The lever of a switchable magnet must stay in its "on" position until a thumb button is pressed. Design the piece that catches it.

Measure s along the lever from its pivot.
- The lever is an 18 mm tube on a 26 mm hub. A slot in its side, 7.2 wide, runs from s = 20.5 to 42.5.
- Inside slides a 9.5 mm rod with a flat 3 mm off the axis and an M4 thread at s = 36. A spring holds it outward with 11 N; the button moves it 9 mm toward the pivot.
- A fixed catch pin, 10 mm in diameter, stands parallel to the pivot, 43.4 mm from it. It ends 11 mm short of the lever's axis.
- At each end of its swing the tube lies against a fixed stop pin, 10 mm in diameter, at s = 36, which also runs past the piece. At "on", the catch pin's centre is 14.1 mm to the side of the lever's axis, behind the lever as it swings on.
- Swinging the lever on must push the piece aside without the button.
- Held, it takes 360 N from the pin.
- Stay within 18 mm of the lever's axis on the pin's side.

200 a year, in dusty workshops.

A tenon 13 x 7 mm passes through the lever's slot and sits on the rod's flat, held by one countersunk M4 screw. The 22 mm slot then allows exactly the 9 mm of travel, and its ends are the stops. The tenon keeps the piece from turning. Its section is about 65 mm² beside the screw hole, so 360 N shears it at under 6 MPa.

The head is 17 wide and 7 thick, and runs 0.3 mm clear of the tube. Its leading side is a ramp, 8.5 mm over 15, which rides on the pin and pushes the rod in. The other side is a straight flank that reaches 3.7 mm past the point of contact; its corner has only a 0.5 mm radius, to keep that overlap. Pressed, the corner clears the pin by about 1 mm, and the inner end stays 2 mm from the hub.

Stainless 303, milled from flat bar in two set-ups and tumbled, needs no plating on rubbing faces.

CAD program (CadQuery, mm):

```python
"""Latch."""

import cadquery as cq

CLEAR = {3: 3.4, 4: 4.5, 5: 5.5, 6: 6.6, 8: 9}
SINK = {3: 6.8, 4: 9.1, 5: 11.3, 6: 13.5}  # for ISO 10642 heads
LEVER_D = 18
LATCH_FROM, LATCH_TO, LATCH_W = 24, 45.5, 17  # its flank overlaps the catch pin by 3.7, and clears it by 1 when pressed
LATCH_T, LATCH_RAMP = 7, (8.5, 15)
LATCH_AT, LATCH_TENON = 36, (7, 13)
LATCH_SEAT, LATCH_FACE = 3, LEVER_D / 2 + 0.3

half = LATCH_W / 2
outline = [(-half, LATCH_FROM), (half, LATCH_FROM), (half, LATCH_TO), (LATCH_RAMP[1] - half, LATCH_TO), (-half, LATCH_TO - LATCH_RAMP[0])]
latch = (
    cq.Workplane("XZ", origin=(0, LATCH_FACE, 0))
    .polyline(outline)
    .close()
    .extrude(-LATCH_T)
    .edges("|Y and (not >(1,0,1))")
    .fillet(2)
    .edges(">(1,0,1)")
    .fillet(0.5)
)
tenon = (
    cq.Workplane("XZ", origin=(0, LATCH_FACE, LATCH_AT))
    .slot2D(LATCH_TENON[1], LATCH_TENON[0], 90)
    .extrude(LATCH_FACE - LATCH_SEAT)
)
latch = (
    latch.union(tenon)
    .copyWorkplane(cq.Workplane("ZX", origin=(0, LATCH_FACE + LATCH_T, LATCH_AT)))
    .cskHole(CLEAR[4], SINK[4], 90)
)

result = latch
```
